- Carries one linear guide rail of a coating machine across a free span; two beams side by side guide the carriage.
- Datum: the rail's seat, at mid-length, on the rail's centre line.
- Rail: 15 mm wide, 500 mm long, thirteen M3 screws at 40 mm pitch, reaching 6.5 mm below the seat. It must lie straight without a fixture. Its runner blocks pass 4 mm above the seat.
- End plates: inner faces 508 mm apart. Each has two M5 screws 7 mm below the seat and 7 mm to either side, reaching 9.5 mm past the face, and a 6 mm dowel 17 mm below the seat, standing out 12 mm.
- Load: 20 N moving along the span; sag at most 0.015 mm.
- Room: 40 mm wide, and 25 mm deep below the seat, where a motor stands.
- Indoor air, solvent vapour.
- 300 a year.

Sag decides the material. The room allows 25 mm of depth, and the beam uses 24 mm below the seat at 25 mm width. In steel, 20 N at mid-span gives 20 x 508³ / (48 x 210,000 x 28,800) = 0.009 mm with free ends. Aluminium would sag about 0.027 mm and fail.

Bright S235 bar is milled on both faces, so that the stress in its skin is released evenly and it stays straight. Along one edge of the seat a shoulder 1 mm high remains. The rail is pushed against it, which sets it straight, and the runner blocks pass 3 mm above.

The M3 threads are 8 mm deep for 6.5 mm of screw. In each end, two M5 threads clamp the beam and a 6.02 mm hole, 13 mm deep, takes the dowel, which fixes its height and its place sideways. It can still turn about the dowels by some 1.2°, as the screws have 0.25 mm of play all round in the end plates' 5.5 mm holes. So the end screws are tightened last, with the carriage bolted across both rails to level them. The end holes are made in a jig. Zinc protects the steel.

The model, in CadQuery:

```python
"""Rail beam."""

import cadquery as cq

RIGHT = (1, 0, 0)
DOWN = (0, 0, -1)
PITCH = {2: 0.4, 3: 0.5, 4: 0.7, 5: 0.8, 6: 1}
THREAD_L = {2: 6.5, 3: 7, 4: 8, 5: 11, 6: 12}
PIN_TIGHT = 0.02
BASE_L = 532
SUPPORT_T = 12
DOWEL_D, DOWEL_L = 6, 24  # half in the end plate, half in the beam
BEAM_L = BASE_L - 2 * SUPPORT_T
BEAM_W = 25
BEAM_SHOULDER = 1
BEAM_SCREWS, BEAM_DOWEL_Z = [(-7, -7), (7, -7)], -17
GUIDE_W = 15
GUIDE_PITCH = 40
GUIDE_SCREWS_X, GUIDE_THREAD_L = [k * GUIDE_PITCH for k in range(-6, 7)], 8


def drill(body, plane, places, d, depth):
    """Blind holes at places on the plane, along its normal."""
    return body.cut(cq.Workplane(plane).pushPoints(places).circle(d / 2).extrude(depth))


def tap(body, plane, places, m, depth=None):
    """Blind threads, the core drilled three pitches deeper."""
    depth = depth or THREAD_L[m]
    body = drill(body, plane, places, m - PITCH[m], depth + 3 * PITCH[m])
    return drill(body, plane, places, m, depth)


beam = (
    cq.Workplane("YZ")
    .polyline([
        (-BEAM_W / 2, BEAM_SHOULDER - BEAM_W),
        (BEAM_W / 2, BEAM_SHOULDER - BEAM_W),
        (BEAM_W / 2, 0),  # the rail's seat
        (-GUIDE_W / 2, 0),
        (-GUIDE_W / 2, BEAM_SHOULDER),
        (-BEAM_W / 2, BEAM_SHOULDER),
    ])
    .close()
    .extrude(BEAM_L / 2, both=True)
)
seat = cq.Plane(origin=(0, 0, 0), xDir=RIGHT, normal=DOWN)
beam = tap(beam, seat, [(x, 0) for x in GUIDE_SCREWS_X], 3, GUIDE_THREAD_L)
for side in (-1, 1):
    end = cq.Plane(origin=(side * BEAM_L / 2, 0, 0), xDir=(0, -side, 0), normal=(-side, 0, 0))
    beam = tap(beam, end, BEAM_SCREWS, 5)
    beam = drill(beam, end, [(0, BEAM_DOWEL_Z)], DOWEL_D + PIN_TIGHT, DOWEL_L - SUPPORT_T + 1)

result = beam
```
